Six lobes and a gear have to be carried and turned by this shaft, which works the exhaust valves of one bank in a diesel engine. From the middle of the head, its bearings stand at 44 and 128 mm to each side; they are 14 mm wide and 22 mm in bore. Lobes and gear are separate, with 21.9 mm bores, and are joined to the shaft at set angles. The gear is 9.8 mm wide, centred 140 mm from the middle. Sealing caps close the head 146 mm from the middle at both ends. The drive torque peaks at 25 Nm, in engine oil. Two go into each engine, so 120,000 a year.

With lobes and gear made apart, nothing on the shaft itself needs a shape. It is a plain C45 bar, cut to length and ground to 21.95 mm from end to end.

That one diameter does two jobs. It leaves 0.05 mm of play in the bearings and 0.05 mm of grip in the lobes and gear. A lobe heated by 300 K opens by about 0.075 mm, so it slides along the bar to its place and shrinks tight. Keys would fix the angles and steps the places, but each is more to cut, so the bar stays plain. The same one serves both banks, as the lobes stand at the same places and angles in both heads.

The length is 280 mm. It ends 144 mm from the middle at the gear, 2 mm short of the cap, and 1 mm beyond the last bearing at the other end. At 25 Nm the shear stress is 16 × 25,000 / (π × 21.95³) = 12 MPa.

The model, in FreeCAD:

```python
"""Exhaust camshaft. z = 0 is its end at the gear, 144 mm from the middle of the head."""

import FreeCAD as App
import Part
from FreeCAD import Vector

PLAY = 0.05
CAM_D = 22
SHAFT_D = CAM_D - PLAY
EXHAUST_CAM_L = 280

result = Part.makeCylinder(SHAFT_D / 2, EXHAUST_CAM_L)
Part.show(result)
```
